When the battery pack of our scrubber robot is pushed home from the front, something must stop it and keep its rear end from jumping on bumps. The front end is bolted; nobody can reach the rear.

Datum: the top of the 4 mm steel floor plate, and the rear outer face of the tray when home. The tray's rear wall is 3 thick and its top edge is 76 up. The nearest battery face is 41 ahead of the datum and rises far above the wall. Hold-down straps stand from 90 to 120 on either side of the centreline.

Design for 1,000 N rearward at the middle of the wall, 46 up, and 1,000 N upward. The tray must enter and leave by a plain horizontal slide. We need 400 a year.

A hook does both jobs: its upright stops the tray, and its top leg reaches over the wall. The tray slides under it, so nothing has to be fastened at the rear.

I laser-cut it from 6 mm S235, bend it once and weld its foot to the floor plate. At 110 wide it stands between the straps. The rearward load gives 1000 × 46 / (110 × 6² / 6) = 70 MPa at the foot.

The top leg's underside is 82 above the plate, 6 over the wall. The inside bend radius is also 6, so with the pack home, the corner of the wall meets the flat upright, just below the bend. The pack can lift by at most those 6 mm before the hook holds it. The leg reaches 30 forward, well past the 3 mm wall, and ends 11 short of the battery.

CAD program (OpenSCAD, mm):

```openscad
// Tray stop, in the robot's coordinates: the floor plate's top is at z = 414,
// the tray's rear outer face at y = 1053, and the front lies toward -y.

$fn = 96;

frame_top = 414;
tray_rail = 10;
glide_t = 6;
plate_t = 6;
tray_y1 = 1050;
tray_t = 3;
glide_top = frame_top + tray_rail + glide_t;
tray_wall = 60;

y = tray_y1 + tray_t;
top = glide_top + tray_wall + plate_t;
width = 110;
flange = 30;
bend_r = plate_t;  // inside radius of the bend

// Points of an arc about center, from angle a0 to a1.
function arc(center, r, a0, a1, steps = $fn / 4) =
    [for (i = [0 : steps])
        let (a = a0 + (a1 - a0) * i / steps)
        center + r * [cos(a), sin(a)]];

// The section of the bent sheet, in (y, z).
module section() {
    center = [y - bend_r, top - bend_r];
    polygon(concat(
        [[y - flange, top], [y - flange, top + plate_t]],
        arc(center, bend_r + plate_t, 90, 0),
        [[y + plate_t, frame_top], [y, frame_top]],
        arc(center, bend_r, 0, 90)
    ));
}

translate([-width / 2, 0, 0])
    rotate([90, 0, 90])
        linear_extrude(height = width)
            section();
```
